The deck of our survey boat's float is round, and the things bolted to it are flat. Design the piece in between. There are two on each float, so 160 a year.

The deck is part of a cylinder of 60 mm radius running fore and aft, with an 8.5 mm hole at the crown. Zero is that crown. An M8 stud goes straight down through your part and the deck into a metal block, which backs the deck over 30 mm fore and aft × 44 mm across. On top, with its underside 7 mm above zero, lies the flat foot of a handle bracket, 46 mm fore and aft × 32 across, and on that a 45 mm wide cross beam.

The stud pulls down with up to 3.8 kN. The beam tries to rock the part sideways, with up to 61 N m, when the boat is lifted by one handle. The deck's wall is only 2.5 mm of laminate, so spread the load. Spray, sun and salt.

The underside is hollowed to the deck's own 60 mm radius, so the load spreads over the whole face and not along one line at the crown. That matters on a 2.5 mm wall. The outline is 46 × 44 mm. I ask the bracket's designer to widen its foot from 32 to 44 mm to match, which leaves no overhang to bend and a clean edge all round.

With the 8.5 mm hole taken out, about 1,960 mm² remain, of which some 1,260 mm² lie over the block. The stud's 3.8 kN then presses on the deck with 1.9 MPa, or with 3.0 MPa if only the backed part bears, which the laminate carries easily.

Against rocking, the bracket's present 32 mm width is not base enough. The stud's 3.8 kN at half that width, 16 mm, holds 60.8 N m, so at 61 N m a part that narrow tips onto one edge and the whole pull bears on a line of thin deck. This part is therefore 44 mm across, as wide as the block, and the same pull holds 84 N m. At 61 N m the pull acts 16 mm off the middle, 6 mm inside the edge, so it bears on a strip about 12 mm wide, with some 11 MPa over the block. The bracket's foot needs the same 44 mm, or the beam tips on that instead. The wider base still has to be tested.

Because the deck falls away, the piece grows from 7 mm thick at the crown to about 11 mm at its sides.

I mill it from 6061 aluminium: hollow, outline and hole from below in one clamping, then the top is faced. Tumbling breaks the edges, and anodising protects it from salt. A plastic foot would creep under the stud's steady pull and let it work loose.

CAD program (FreeCAD, mm):

```python
"""Foot."""

import FreeCAD as App
import Part
from FreeCAD import Vector

FLOAT_W = 120
DECK_R = FLOAT_W / 2
FOOT_L, FOOT_W, FOOT_H, FOOT_R = 46, 44, 7, 3  # as wide as the block under the deck, against rocking


def rounded(w, h, r, z, height):
    box = Part.makeBox(w, h, height, Vector(-w / 2, -h / 2, z))
    return box.makeFillet(r, [e for e in box.Edges if e.BoundBox.ZLength > height / 2])


foot = rounded(FOOT_L, FOOT_W, FOOT_R, -5, FOOT_H + 5)  # the deck falls 4.2 mm at the sides

deck = Part.makeCylinder(DECK_R, FOOT_L + 2)
deck.Placement = App.Placement(
    Vector(-(FOOT_L + 2) / 2, 0, -DECK_R), App.Rotation(Vector(0, 1, 0), 90)
)
hole = Part.makeCylinder(4.25, FOOT_H + 7, Vector(0, 0, -6))

result = foot.cut(deck).cut(hole)
Part.show(result)
```
